At each end of a magnet rotor we want a ring from which metal can be drilled away to balance it. That makes 120,000 a year.

The ring sits on a shaft of 12.98 mm and must stay tight without a key, at up to 5000 r/min and 110 °C. On one side it lies against the rotor's steel core, about 0.1 mm from the ends of eight magnets of alternating polarity, 25 mm across their crowns. A glass-fibre band is wound over magnets and rings together, and mustn't meet a step. The stator bore around it is 26.2 mm. At the front end there are 2 mm between the core and a shaft collar 19 mm across.

A steel ring so close to the magnet ends would carry flux from pole to pole and cost torque, so the ring is aluminium, 6061-T6, turned and parted from bar and faced on its back.

Its outside is 25 mm, flush with the magnets, so the band lies flat. The thickness is the 2 mm that the collar leaves. A 2 mm hole drilled 1.5 mm deep at 11 mm radius, clear of collar and magnets, then removes 4.7 mm³ × 0.0027 × 11 = 0.14 g mm.

Aluminium grows more than the steel shaft. From 20 to 110 °C the fit loses 12.95 × 11.4e-6 × 90 = 0.013 mm. The bore is therefore 12.95 mm, at most 0.012 mm under that, which is at least 0.03 mm tight on a 12.98 mm shaft when cold. All edges have 0.3 mm chamfers, which also lead the ring onto the shaft.

The part in CadQuery (millimetres):

```python
"""Balance ring."""

import cadquery as cq

LEAD_IN = 0.3
BOND = 0.02  # a glue line
CORE_BORE = 13
CORE_D = 19.4
MAGNET_T = 2.8
ROTOR_D = CORE_D + 2 * MAGNET_T
BALANCE_T, BALANCE_TIGHT = 2, 0.03
BALANCE_BORE = CORE_BORE - BOND - BALANCE_TIGHT

result = (
    cq.Workplane("XY")
    .circle(ROTOR_D / 2)
    .circle(BALANCE_BORE / 2)
    .extrude(BALANCE_T)
    .faces("|Z")
    .edges()
    .chamfer(LEAD_IN)
)
```
